A rotating plate on a gear hub's axle works between two fixed faces, 1.4 mm away on either side. Water must not get in through those gaps. One seal goes on each side, so 100,000 a year.

Taking the plate's face as datum: the plate is 26 mm across. Two curved legs pass through it and stand out to radius 9.3. The fixed face opposite is ground flat to radius 11.7 on one side, but has openings out to radius 9.5, which the seal must surround. The plate turns 22 degrees a shift and 91 degrees in all, by hand through a cable, with a return spring of only 0.25 N m, so friction has to be low. Grease inside; rain, salt and frost outside.

Low friction in a 1.4 mm gap rules out a squeezed O-ring. A V-ring, with a thin lip that only bends, presses lightly and follows the plate's play.

It is moulded in nitrile rubber, which stands grease. The base is a flat ring from radius 9.4 to 12.2 and 0.8 mm thick at its rim. It lies on the plate and is centred by the legs with 0.1 mm to spare.

From its inner edge a lip leans outward to radius 11.5. It touches the fixed face outside the openings and inside the edge of the flat. Free height is 1.7 mm, so the lip is bent by 0.3 mm when fitted. Because it leans outward, splashed water presses it on rather than lifting it.

An open groove separates lip and base. The mould parts at the base's rim, and the soft lip strips out of the groove.

The part in OpenSCAD (millimetres):

```openscad
// Shift seal. A V-ring at its free height: its base lies on the shift plate, and its lip bears on the fixed face opposite.

$fn = 96;

lip_h = 1.7;
shift_seal = [[9.4, 0], [12.2, 0], [12.2, 0.8], [10.5, 0.85], [11.5, lip_h - 0.3], [11.3, lip_h], [9.4, 1.1]];

rotate_extrude()
    polygon(shift_seal);
```
